We need the lid of a robot's wheel gearbox, which also carries the outer pivot of the wheel arm. The same part must fit the left arm and the mirrored right one.

Datum: pivot axis, x towards the axle, z outwards from the case's rim. The case's outline is 16 mm round the line from x 0.5 to 60.8. Bosses for 2.2 mm screws: (19.5, ±12.3), (51.7, ±13.3).

Gear pins of 2 mm end at z 2.3, at x 12.75, 26.75 and 43.2. At stall the cover's share is about 10, 23 and 43 N, across x, if it holds them right above the gears. The gears end at z -8.75, -5.45 and -0.15, the axle gear (x 60.8) at -0.3. The last two carry gate marks at radii 3.5 and 3.3.

The pivot turns 30 degrees in an 8.3 mm bore from z 3.6 to 6, under 30 N. Grease inside, dust outside. 120,000 a year.

Stiff pins keep the teeth in mesh, so the cover is nylon with 30 % glass, moulded, 2 mm thick and symmetric about the gear line.

The third pin bears most, so it gets a round hole of 2.05 mm and locates the cover. Two more round holes would fight over every error of spacing. The other two pins therefore end in slots drawn out by 0.2 mm along x; the gear forces act across x, on the flanks. These slots sit in posts that reach down to 0.2 mm above their gears and keep the gears from sliding outwards. With their draft the slots are 2.26 and 2.20 mm wide at the mouth and 2.05 mm at the closed end, so the pins bear near their outer ends, not close to the load. So far out the cover's share at stall is only about 3 and 10 N, and over that longer span the pins still bend by less than 0.01 mm, which the teeth don't feel. Small caps outside close all three holes.

The pivot is a hollow stub of 8 mm, 0.3 less than its bore, on a collar of 12 mm that stops 0.2 mm short of the wall. Ring grooves 0.5 mm deep let the gate marks of the last two gears run free. The screw heads are sunk by 0.9 mm.

CAD program (CadQuery, mm):

```python
"""Gear cover. Here z counts from the outside of the gear case's floor, so the case's rim, z 0 in the brief, lies at 16.5."""

import math
import cadquery as cq

WALL, DRAFT, LEAST_DRAFT = 2, 0.7, 0.55
SMALL_CLEAR = 2.5
SMALL_HEAD = 4.6
RELIEF_W = 2
RELIEF_H = 0.5
ARM_R = 16
ARM_DEEP = 16.5
WHEEL_STAGES = [(0.5, 12, 39), (0.5, 14, 42), (0.7, 13, 34), (0.8, 13, 31)]  # module, pinion, wheel
GEAR_FACES = [(2.3, 4.8), (5.1, 7.6), (7.9, 10.9), (11.2, 16.2)]  # from the gear case's floor
GEAR_PIN = 2
GEAR_PIN_Z = (0.8, 18.8)
GEAR_PIN_SLOT = 0.2
GEAR_GATES = (4.5, 3.2, 3.5, 3.3)  # how far each gear's gate lies from its axis
GEAR_AT = [sum(m * (a + b) / 2 for m, a, b in WHEEL_STAGES[: k + 1]) for k in range(len(WHEEL_STAGES))]
ARM_L = GEAR_AT[-1]
ARM_SCREWS = [(u, s * v) for u, v in ((19.5, 12.3), (51.7, 13.3)) for s in (1, -1)]
TRUNNION_D = 8


def relief(u, r, z):
    """A groove in the face at z, in which the vestige of a gate at radius r runs free."""
    return (
        cq.Workplane("XY", origin=(u, 0, z))
        .circle(r + RELIEF_W / 2)
        .circle(r - RELIEF_W / 2)
        .extrude(RELIEF_H)
    )


top = ARM_DEEP + WALL
end = GEAR_PIN_Z[1] + 0.1

cover = (
    cq.Workplane("XY", origin=((0.5 + ARM_L) / 2, 0, ARM_DEEP))
    .slot2D(ARM_L - 0.5 + 2 * ARM_R, 2 * ARM_R)
    .extrude(WALL)
)

trunnion = (
    cq.Workplane("XY", origin=(0, 0, top))
    .circle((TRUNNION_D + 4) / 2)
    .extrude(1.4)
    .faces(">Z")
    .workplane()
    .circle(TRUNNION_D / 2)
    .extrude(2.6)
)
pocket = (
    cq.Workplane("XY", origin=(0, 0, ARM_DEEP))
    .circle((TRUNNION_D - 3.4) / 2)
    .extrude(WALL + 2.2, taper=DRAFT)
)
cover = cover.union(trunnion).cut(pocket)

# blind holes shut the pins in
cover = cover.union(
    cq.Workplane("XY", origin=(0, 0, top))
    .pushPoints([(u, 0) for u in GEAR_AT[:-1]])
    .circle(4.6 / 2)
    .extrude(1.2)
)

# the pin that bears most locates the cover
cover = cover.cut(
    cq.Workplane("XY", origin=(GEAR_AT[2], 0, 0))
    .circle((GEAR_PIN + 0.05) / 2)
    .extrude(end)
)

for u, (_, high) in zip(GEAR_AT[:2], GEAR_FACES[1:]):  # the others end in slots, whose flanks take the driving force
    tip = high + 0.35
    mouth = GEAR_PIN + 0.05 + 2 * (end - tip) * math.tan(math.radians(LEAST_DRAFT))
    post = (
        cq.Workplane("YX", origin=(u, 0, ARM_DEEP))
        .circle(4.4 / 2)
        .extrude(ARM_DEEP - tip, taper=DRAFT)
    )
    slot = (
        cq.Workplane("XY", origin=(u, 0, tip))
        .slot2D(GEAR_PIN_SLOT + mouth, mouth)
        .extrude(end - tip, taper=LEAST_DRAFT)
    )
    cover = cover.union(post).cut(slot)

for u, r in zip(GEAR_AT[2:], GEAR_GATES[2:]):
    cover = cover.cut(relief(u, r, ARM_DEEP))

result = (
    cover.copyWorkplane(cq.Workplane("XY", origin=(0, 0, top)))
    .pushPoints(ARM_SCREWS)
    .cboreHole(SMALL_CLEAR, SMALL_HEAD - 0.2, 0.9)
)
```
